The wrist joint's input shaft enters the forearm through one flank, and needs a cap there to carry it and keep the reducer's grease in. Going inwards from the flank's face:

- a recess of 63 mm, 5 deep;
- a 46 mm bore through 4 mm of wall;
- the reducer's own 46 mm pilot bore, 5 deep.

Eight M3 threads on a 54 circle in the reducer, with clearance holes in the wall, fix the reducer to the forearm by the cap's screws. They carry the joint's 30 N m peak.

The shaft turns at up to 6,000 rpm in a 698 bearing (8 × 19 × 6), whose inner ring sits against a shoulder 6.5 mm below the face. Inside that its track is 10 mm across, for a 10 × 16 × 4 lip seal. A pulley turns 0.5 mm outside the face, and its belt runs 2.1 mm off it, across the screws. 600 a year.

With a pulley half a millimetre away, nothing may stand proud of the flank. The flange is 62 mm across and 5 thick, so it fills the recess flush. The M3 heads are sunk 3 mm; on top of the flange they would reach into the belt. That leaves 2 mm under each head. The 30 N m is 1,100 N on the screw circle, or 140 N a screw.

A spigot 8.5 mm long passes through the wall into the reducer's pilot bore. It lines up forearm, reducer and shaft with one diameter, 45.96 mm. Near its end a groove 2 mm wide holds a 43 × 1.5 O-ring, which seals inside the pilot bore, so grease cannot creep out along the screws.

The bearing seat is open to the outside and the seal sits behind it, on the grease side. The seat is 19.02 mm across, so the outer ring slides in; medium-strength retaining compound bonds it there, and so keeps the shaft from moving lengthwise. I turn the cap from aluminium 6061; the loads are small and all its seats are round.

The model, in build123d:

```python
"""J5 input cap. z = 0 is the flange's underside, on the recess's floor 5 mm below the flank's face; z points out of the forearm."""

import math
from collections import namedtuple
from build123d import *

UP = (0, 0, 1)
FAR = (0, 1, 0)
NEAR = (0, -1, 0)
REAR = (1, 0, 0)
FRONT = (-1, 0, 0)
UNDER_FACE = (Align.CENTER, Align.CENTER, Align.MAX)
Bolts = namedtuple("Bolts", "places d length grip")  # places lie on the tapped face, z toward the heads


def seat(at, way, x=None):
    return Plane(origin=at, z_dir=way, x_dir=x or (FAR if abs(way[0]) > 0.9 else REAR))


def side_seat(x, y, z):
    return seat((x, y, z), FAR if y > 0 else NEAR)


def polar(radius, angle, centre=(0, 0)):
    return centre[0] + radius * math.cos(math.radians(angle)), centre[1] + radius * math.sin(math.radians(angle))


def ring(pcd, count, start=0):
    return [polar(pcd / 2, start + 360 * k / count) for k in range(count)]


def on(plane, spots):
    return [plane.location * Pos(x, y) for x, y in spots]


def belt_centres(length, pitch, teeth):
    small, large = (z * pitch / math.pi for z in teeth)
    free = length - math.pi * (small + large) / 2
    return (free + math.sqrt(free ** 2 - 2 * (large - small) ** 2)) / 4


ELBOW_OFFSET = 30
FLANGE_OUT = 80
LEAD_IN = 0.5
SLIP = 0.04
PRESS = 0.08
SHEET = 2
CLEARANCE = {3: 3.4, 4: 4.5, 5: 5.5, 6: 6.6, 8: 9, 10: 11}
CAP_HEAD = {3: (5.5, 2.5), 4: (7, 3), 5: (8.5, 4), 6: (10, 5), 8: (13, 6), 10: (16, 8)}  # ISO 4762: head, key
Drive = namedtuple("Drive", "side flange pilot pcd screw screws shaft flat plate brake_d brake_h brake_pcd brake_screw boss boss_screw "
                            "pitch teeth belt rim pulley_screw")
LARGE = Drive(80, 10, 70, 90, 6, 4, 19, 1, 6, 86, 20, 78, (4, 20), 32, (5, 6), 5, 40, 12, 1.5, (5, 10))  # J1, J2
MEDIUM = Drive(60, 10, 50, 70, 5, 4, 14, 1, 6, 68, 18, 59, (4, 16), 26, (5, 6), 5, 32, 10, 1.5, (5, 10))  # J3
SMALL = Drive(40, 6, 30, 46, 4, 2, 8, 0.5, 4, 44, 16, 37, (3, 12), 17, (4, 4), 3, 30, 6, 1, (4, 4))  # J4 to J6
Motor = namedtuple("Motor", "drive length encoder grams")
MOTOR = {1000: Motor(LARGE, 125, 28, 2800), 750: Motor(LARGE, 112, 28, 2300), 400: Motor(MEDIUM, 99, 23, 1200), 100: Motor(SMALL, 64, 17, 400)}
WATTS = {1: 1000, 2: 750, 3: 400, 4: 100, 5: 100, 6: 100}
BRAKE_GAP = 0.5
BELT_PLAY = 1.3
PITCH_LINE = {5: 0.57, 3: 0.38}
FLANGE_PRESS = {5: 0.09, 3: 0.06}  # of a pulley's flanges, by its pitch
GT_GROOVE = {5: (1.52, 1.95, 0.42), 3: (0.87, 1.16, 0.25)}  # the round grooves for 5GT and 3GT belts: radius, depth, radius at the mouth
TOOTH_STOCK = 0.4
INPUT_TEETH = {1: 60, 2: 48, 3: 40, 4: 48, 5: 30, 6: 30}
BELT_LENGTH = {1: 580, 2: 520, 3: 515, 4: 222, 5: 339, 6: 339}
DRIVE = {j: MOTOR[watts].drive for j, watts in WATTS.items()}
CENTRES = {j: belt_centres(BELT_LENGTH[j], d.pitch, (d.teeth, INPUT_TEETH[j])) for j, d in DRIVE.items()}


def pulley_foot(drive):
    return drive.plate + drive.brake_h + BRAKE_GAP


def tooth_width(drive):
    return drive.belt + BELT_PLAY


def pulley_width(drive):
    return tooth_width(drive) + 2 * drive.rim


def belt_level(drive):
    return pulley_foot(drive) + pulley_width(drive) / 2


def tip_radius(pitch, teeth):
    return round(teeth * pitch / math.pi / 2 - PITCH_LINE[pitch], 2)


Hat = namedtuple("Hat", "od ring outer spline_d length inner wave wave_h recess pilot", defaults=[2, 0])
J4_HAT = Hat(90, 18, (83, 12, 3, 15), 70, 28, (62, 16, 3, 11.25), 50, 8)  # size 20
J5_HAT = Hat(80, 12, (74, 8, 3, 22.5), 60, 18, (54, 8, 3, 22.5), 43, 6, 5, 46)  # flat size 17, with a ground pilot bore in front of its teeth
Cup = namedtuple("Cup", "od flange outer body depth output inner hub wave pilot")
J2_CUP = Cup(120, 10, (108, 12, 5, 15), 96, 46, 74, (52, 8, 8, 22.5), 14, 80, 86)  # high-torque size 32 with the long cup
J3_CUP = Cup(92, 10, (83, 12, 4, 15), 74, 32, 56, (40, 8, 6, 22.5), 11, 61, 67)  # high-torque size 25 with the long cup
J6_CUP = Cup(60, 6, (54, 8, 3, 0), 60, 17, 38, (31, 4, 3, 0), 8, 43, 48)  # flat size 17
CUP_RECESS = 2  # depth of the pilot bore behind the teeth
BEARING = {"6812": (60, 78, 10), "6810": (50, 65, 7), "6808": (40, 52, 7), "6806": (30, 42, 7), "6805": (25, 37, 7), "6902": (15, 28, 7),
           "6900": (10, 22, 6), "698": (8, 19, 6), "MR148": (8, 14, 4)}
SEAT = {name: (bore + (0.01 if bore > 15 else 0.005), outside + 0.02, width) for name, (bore, outside, width) in BEARING.items()}
FLOAT = 0.5  # between a floating ring and the floor of its seat
WAVE_WASHER = (37, 41.5, 1.5)
SHIM = (8.1, 10, 1)  # closes a gear or pulley on the inner ring of its bearing
CAP_SEAL = (15, 24, 5)
J4_SEAL = (30, 38, 4)
WRIST_SEAL = (10, 16, 4)
O_RING = {"J1": (144, 2), "J1 spline": (107, 1.5), "J2": (92, 1.5), "J3": (70, 1.5), "J4": (73, 1.5), "J4 spline": (54, 1),
          "J5": (43, 1.5), "J6": (45, 1.5), "Grease cover": (12, 1.5)}
GROOVE_DEPTH, GROOVE_WIDTH = 0.8, 4 / 3  # of an O-ring's groove, in cords
CAP_RIM = 3
CAP_HUB = 13.5


def circle_spots(circle):
    return ring(circle[0], circle[1], circle[3])


def circle_bolts(plane, circle, length, grip):
    return Bolts(on(plane, circle_spots(circle)), circle[2], length, grip)


SLEEVE_TOP = 274
Trunnion = namedtuple("Trunnion", "od flange circle pilot pilot_h bearing shoulder bore")
J2_PIN = Trunnion(104, 7, (92, 6, 5, 0), 80, 11, "6812", 13, 50)
J3_PIN = Trunnion(86, 6, (77, 6, 4, 0), 68, 12, "6810", 15, 42)
J1_SLEEVE_D, J1_SLEEVE_BORE, J1_SLEEVE_FOOT = 44, 40, 160
ELBOW_FRONT = -98
J4_LEDGE = -23
J4_FACE = seat((ELBOW_FRONT + 16, 0, ELBOW_OFFSET), FRONT, UP)
J4_MOTOR = seat((J4_LEDGE + SMALL.plate, 0, ELBOW_OFFSET - CENTRES[4]), FRONT, UP)
J4_FLANGE_D, J4_FLANGE_T, J4_HUB_T, HOLDER_D = 100, 14, 18, 52  # the flange's hub is as wide as the sleeve's holder
J4_SLEEVE_D, J4_SLEEVE_BORE, J4_SLEEVE_L, J4_COLLAR = 25, 22.5, 110, (27.5, 2)
TINE_IN = 33
TINE_OUT = 42
WRIST_LEDGE = 22
J5_CAP_D = 62
J5_CAP_T = 5
J5_PILOT = J5_HAT.pilot
GEAR_WAY = 23
MITRE_BACK = 20
J5_SPIGOT, J5_CAP_BEARING, J5_GROOVE, J5_STUB, J6_PIN_BEARING = 8.5, -1.5, -7.5, 1, 3.5  # each along its piece
J5_HOLDER, HOLDER_PRESS = (30, 6, 3.5), 0.06  # outside, height, spigot
WRIST_HALF = 32
J5_FACE = side_seat(0, TINE_IN - J5_HAT.length, 0)
J5_SPLINE_BOLTS = circle_bolts(J5_FACE.offset(J5_HAT.length), J5_HAT.inner, 12, 6)
TOOL_D = 39.5
TOOL_T = 9
TOOL_BORE = (12, 3)
J5_CAP_SUNK = 3
CARTRIDGE_T, FRONT_RING_D, FRONT_RING_T, FRONT_SPIGOT = 3, 65, 8.5, 62.5
J6_FACE = seat((-FLANGE_OUT + TOOL_T + J6_CUP.depth, 0, 0), REAR, UP)
NOSE_FLOOR = -J6_FACE.origin.X - J6_CUP.flange - CARTRIDGE_T


def rod(radius, z0, z1, plane=Plane.XY):
    return Solid.make_cylinder(radius, z1 - z0, plane.offset(z0))


def stepped(outside, inside=(), lead=LEAD_IN):
    """The profile of a turned piece from lengths (diameter, from, to) of its outside and its bore, with a lead-in on every edge."""
    points = [(d / 2, z) for d, *ends in outside for z in ends]
    points += [(d / 2, z) for d, *ends in (inside or [(0, outside[0][1], outside[-1][2])]) for z in ends][::-1]
    profile = []
    for a, b, c in zip(points[-1:] + points[:-1], points, points[1:] + points[:1]):
        back, ahead = Vector(a) - Vector(b), Vector(c) - Vector(b)
        size = min(lead, math.floor(min(back.length, ahead.length) * 4) / 10)
        edge, (riser, tread) = b[0] > 0 and ahead.cross(back).Z > 0, sorted((back, ahead), key=lambda v: abs(v.Y))
        if edge and riser.length < 0.6:
            profile.append((b[0], b[1] + math.copysign(0.8, tread.Y)))  # a low step runs out as a taper
        else:
            profile += [(b[0] + v.normalized().X * size, b[1] + v.normalized().Y * size) for v in (back, ahead)] if edge and size >= 0.2 else [b]
    return profile


def cut(*solids):
    add(list(solids), mode=Mode.SUBTRACT)


def drill(places, d, depth):
    with Locations(*places):
        Cylinder(d / 2, depth, align=UNDER_FACE, mode=Mode.SUBTRACT)


def heads(bolts):
    return [place * Pos(0, 0, bolts.grip) for place in bolts.places]


def clear(bolts, sunk=0):
    """Clearance holes for a pattern of screws, with counterbores so deep for their heads."""
    drill(heads(bolts), CLEARANCE[bolts.d], bolts.grip)
    if sunk:
        drill([place * Pos(0, 0, sunk) for place in heads(bolts)], CAP_HEAD[bolts.d][0] + (1 if bolts.d > 3 else 0.5), sunk)


def local(bolts, plane):
    """A pattern of screws, seen from the piece that stands on that plane."""
    return bolts._replace(places=[plane.location.inverse() * place for place in bolts.places])


def flange_seat(drive):
    return 2 * math.floor(tip_radius(drive.pitch, drive.teeth) - GT_GROOVE[drive.pitch][1]) - 3


def cap_profile(cup):
    body, (_, seat_d, width) = cup.outer[0] - CAP_HEAD[cup.outer[2]][0] - 3, SEAT["6902"]
    return stepped([(cup.pilot - SLIP, -CUP_RECESS, 0), (cup.od, 0, CAP_RIM), (body, CAP_RIM, 6), (36, 6, CAP_HUB)],
                   [(seat_d, -CUP_RECESS, width - 1), (CAP_SEAL[1], width - 1, 12), (18, 12, CAP_HUB)])


def trunnion_profile(pin):
    bore, _, width = SEAT[pin.bearing]
    end = -pin.shoulder - width - 1
    return stepped([(bore, end, -pin.shoulder), (bore + 4, -pin.shoulder, -pin.pilot_h), (pin.pilot - SLIP, -pin.pilot_h, 0), (pin.od, 0, pin.flange)],
                   [(pin.bore, end, pin.flange)], 0.8)


SIZES = {"Large": LARGE, "Medium": MEDIUM, "Small": SMALL}
TIP = {j: 2 * tip_radius(d.pitch, INPUT_TEETH[j]) for j, d in DRIVE.items()}
J4_PULLEY_AT = J4_FACE.origin.X - J4_MOTOR.origin.X + belt_level(SMALL) + tooth_width(SMALL) / 2
WRIST_PULLEY_AT = WRIST_LEDGE + pulley_foot(SMALL)
J1_PULLEY_BORE, CUP_PULLEY_BORE, J2_RECESS, SPACER_END, SPACER_BORE, J4_PULLEY_L, WRIST_SHAFT = 56, 14, 5, 29, 26, 24, 8
J4_HUB_D, J4_NECK = 48, (38, tooth_width(SMALL), 16)  # the cutter runs out in the neck
J4_RING_SHOULDER = 33
J4_DISC = 10
J4_DISC_D = 47
SPACER_DISC_T = 3.5
SPACER_PILOT = 30
SPACER_SPIGOT = 2
J4_TRACK = J4_SEAL[0] - SLIP  # a bearing slides over a seal's track without touching it
J4_SPRING_SEAT = SEAT["6806"][2] + WAVE_WASHER[2]  # in the flange
J4_SEAL_SEAT = J4_SPRING_SEAT + FLOAT + J4_SEAL[2]
J4_COLLAR_AT = J4_PULLEY_AT - J4_PULLEY_L + BEARING["6805"][2] - J4_HAT.length - J4_HUB_T  # the sleeve's collar bears on the 6805
MINI_SHAFT, MINI_OD, MINI_W = SEAT["MR148"]
J5_SEAL_AT, CROSS_SEAL_AT = J5_CAP_BEARING - WRIST_SEAL[2] - 0.5, J6_PIN_BEARING - WRIST_SEAL[2] - 0.5  # the floors of their seats
CROSS_TRACK = (WRIST_SEAL[0], MITRE_BACK + SHIM[2] + MINI_W, WRIST_HALF + J6_PIN_BEARING)  # the seal's track stands proud, with a bearing against each end
CROSS_LANDS = [(WRIST_SHAFT - SLIP, 7, MITRE_BACK + 0.5), (MINI_SHAFT, MITRE_BACK + 0.5, CROSS_TRACK[1]), CROSS_TRACK, (MINI_SHAFT, CROSS_TRACK[2], WRIST_PULLEY_AT - 0.5),
               (WRIST_SHAFT - SLIP, WRIST_PULLEY_AT - 0.5, WRIST_PULLEY_AT + pulley_width(SMALL))]
J5_NECK = (J5_PILOT - 2 * GROOVE_DEPTH * O_RING["J5"][1], J5_GROOVE, J5_GROOVE + GROOVE_WIDTH * O_RING["J5"][1])  # for the O-ring on the cap's spigot
J6_NECK = (J6_CUP.pilot - 2 * GROOVE_DEPTH * O_RING["J6"][1], 0.2 - CUP_RECESS - CARTRIDGE_T, -CARTRIDGE_T)  # it presses an O-ring into the spline's pilot bore
TURNED = {
    **{f"{name} drive boss": stepped([(d.boss, d.plate + 1, pulley_foot(d))], [(d.shaft, d.plate + 1, pulley_foot(d))]) for name, d in SIZES.items()},
    **{f"{name} motor pulley": stepped([(flange_seat(d) + FLANGE_PRESS[d.pitch], 0, d.rim), (2 * tip_radius(d.pitch, d.teeth) + TOOTH_STOCK, d.rim, d.rim + tooth_width(d)),
                                        (flange_seat(d) + FLANGE_PRESS[d.pitch], d.rim + tooth_width(d), pulley_width(d))], [(d.shaft, 0, pulley_width(d))], 0.3)
       for name, d in SIZES.items()},
    **{f"{name} pulley flange": stepped([(round(2 * tip_radius(d.pitch, d.teeth) + d.pitch), 0, d.rim)], [(flange_seat(d), 0, d.rim)], 0) for name, d in SIZES.items()},
    "J1 input pulley": stepped([(TIP[1] + TOOTH_STOCK, 0, tooth_width(LARGE))], [(J1_PULLEY_BORE, 0, tooth_width(LARGE))]),
    "J2 input pulley": stepped([(TIP[2] + TOOTH_STOCK, 0, tooth_width(LARGE))], [(40, 0, J2_RECESS), (CUP_PULLEY_BORE, J2_RECESS, tooth_width(LARGE))]),
    "J3 input pulley": stepped([(TIP[3] + TOOTH_STOCK, 0, tooth_width(MEDIUM))], [(CUP_PULLEY_BORE, 0, tooth_width(MEDIUM))]),
    "J4 input pulley": stepped([(TIP[4] + TOOTH_STOCK, 0, J4_NECK[2] - 1), (J4_HUB_D, J4_NECK[2] - 1, J4_PULLEY_L)],
                               [(SPACER_END, 0, 9), (33, 9, J4_PULLEY_L - 7), (BEARING["6805"][1] + SLIP, J4_PULLEY_L - 7, J4_PULLEY_L)], 0.3),
    "J1 cable sleeve": stepped([(J1_SLEEVE_D - 0.5, J1_SLEEVE_FOOT, SLEEVE_TOP - 10), (J1_SLEEVE_D + PRESS, SLEEVE_TOP - 10, SLEEVE_TOP)],
                               [(J1_SLEEVE_BORE, J1_SLEEVE_FOOT, SLEEVE_TOP)]),
    "J2 input cap": cap_profile(J2_CUP),
    "J3 input cap": cap_profile(J3_CUP),
    "J2 trunnion": trunnion_profile(J2_PIN),
    "J3 trunnion": trunnion_profile(J3_PIN),
    "J4 spacer": stepped([(SPACER_END - SLIP, J4_PULLEY_AT - 8.5, J4_PULLEY_AT), (J4_TRACK, J4_PULLEY_AT, -SEAT["6806"][2]), (SEAT["6806"][0], -SEAT["6806"][2], 0),
                          (J4_RING_SHOULDER, 0, J4_DISC - SPACER_DISC_T), (J4_DISC_D, J4_DISC - SPACER_DISC_T, J4_DISC), (SPACER_PILOT - SLIP, J4_DISC, J4_DISC + SPACER_SPIGOT)],
                         [(SPACER_BORE, J4_PULLEY_AT - 8.5, J4_DISC + SPACER_SPIGOT)], 0.3),
    "J4 flange": stepped([(J4_FLANGE_D - SLIP, -3, J4_FLANGE_T), (HOLDER_D, J4_FLANGE_T, J4_HUB_T)],
                         [(J4_HAT.spline_d, -3, 0), (SEAT["6806"][1], 0, J4_SPRING_SEAT), (J4_SEAL[1], J4_SPRING_SEAT, J4_SEAL_SEAT), (J4_SLEEVE_D, J4_SEAL_SEAT, J4_HUB_T)]),
    "J4 cable sleeve": stepped([(J4_SLEEVE_D - SLIP, -J4_SLEEVE_L, J4_COLLAR_AT), (J4_COLLAR[0], J4_COLLAR_AT, J4_COLLAR_AT + J4_COLLAR[1]),
                                (J4_SLEEVE_D - SLIP, J4_COLLAR_AT + J4_COLLAR[1], SHEET)], [(J4_SLEEVE_BORE, -J4_SLEEVE_L, SHEET)], 0.4),
    "J5 input cap": stepped([(J5_PILOT - SLIP, -J5_SPIGOT, 0), (J5_CAP_D, 0, J5_CAP_T)],
                            [(WRIST_SEAL[0] + 2, -J5_SPIGOT, J5_SEAL_AT), (WRIST_SEAL[1], J5_SEAL_AT, J5_CAP_BEARING), (SEAT["698"][1], J5_CAP_BEARING, J5_CAP_T)], 0.3),
    "J5 bearing holder": stepped([(GEAR_WAY + HOLDER_PRESS, -J5_HOLDER[2], 0), (J5_HOLDER[0], 0, J5_HOLDER[1])],
                                 [(11.5, -J5_HOLDER[2], J5_STUB - FLOAT), (MINI_OD, J5_STUB - FLOAT, J5_HOLDER[1])], 0.3),
    "J5 trunnion": stepped([(GEAR_WAY - SLIP, MITRE_BACK + 1 - WRIST_HALF, 0), (SEAT["6808"][0], 0, 9), (43, 9, 10)],
                           [(MINI_OD, MITRE_BACK + 1 - WRIST_HALF, MITRE_BACK + 5 - WRIST_HALF), (11.5, MITRE_BACK + 5 - WRIST_HALF, CROSS_SEAL_AT),
                            (WRIST_SEAL[1], CROSS_SEAL_AT, J6_PIN_BEARING), (SEAT["698"][1], J6_PIN_BEARING, 10)], 0.3),
    "J6 cross shaft": stepped(CROSS_LANDS, lead=0.3),
    "J6 bearing cartridge": stepped([J6_NECK, (J6_CUP.od - SLIP, -CARTRIDGE_T, 0), (GEAR_WAY - SLIP, 0, NOSE_FLOOR - MITRE_BACK - 1)],
                                    [(J6_NECK[0] - 4, *J6_NECK[1:]), (MINI_OD, -CARTRIDGE_T, MINI_W), (11.5, MINI_W, NOSE_FLOOR - MITRE_BACK - 5),
                                     (MINI_OD, NOSE_FLOOR - MITRE_BACK - 5, NOSE_FLOOR - MITRE_BACK - 1)], 0.3),
    "Front ring": stepped([(FRONT_SPIGOT - 0.2, 0, FRONT_RING_T - 1.8), (FRONT_RING_D, FRONT_RING_T - 1.8, FRONT_RING_T)], [(TOOL_D + 0.5, 0, FRONT_RING_T)]),
    "Tool flange": stepped([(TOOL_BORE[0] - SLIP, -2, 0), (TOOL_D, 0, TOOL_T)], [(6, -2, TOOL_T - TOOL_BORE[1]), (TOOL_BORE[0], TOOL_T - TOOL_BORE[1], TOOL_T)]),
}


def make_turned(name):
    with BuildPart() as piece:
        with BuildSketch(Plane.XZ):
            Polygon(*TURNED[name], align=None)
        revolve(axis=Axis.Z)
    return piece.part


def make_flanged(name, bolts, plane, sunk=0):
    """A cap, trunnion or ring with its circle of screw holes."""
    with BuildPart() as piece:
        add(make_turned(name))
        clear(local(bolts, plane), sunk)
    return piece.part


J5_CAP = side_seat(0, TINE_OUT - J5_CAP_T, 0)

with BuildPart() as cap:
    add(make_flanged("J5 input cap", J5_SPLINE_BOLTS, J5_CAP, J5_CAP_SUNK))
    cut(rod(J5_PILOT, *J5_NECK[1:]) - rod(J5_NECK[0] / 2, *J5_NECK[1:]))

result = cap.part
```
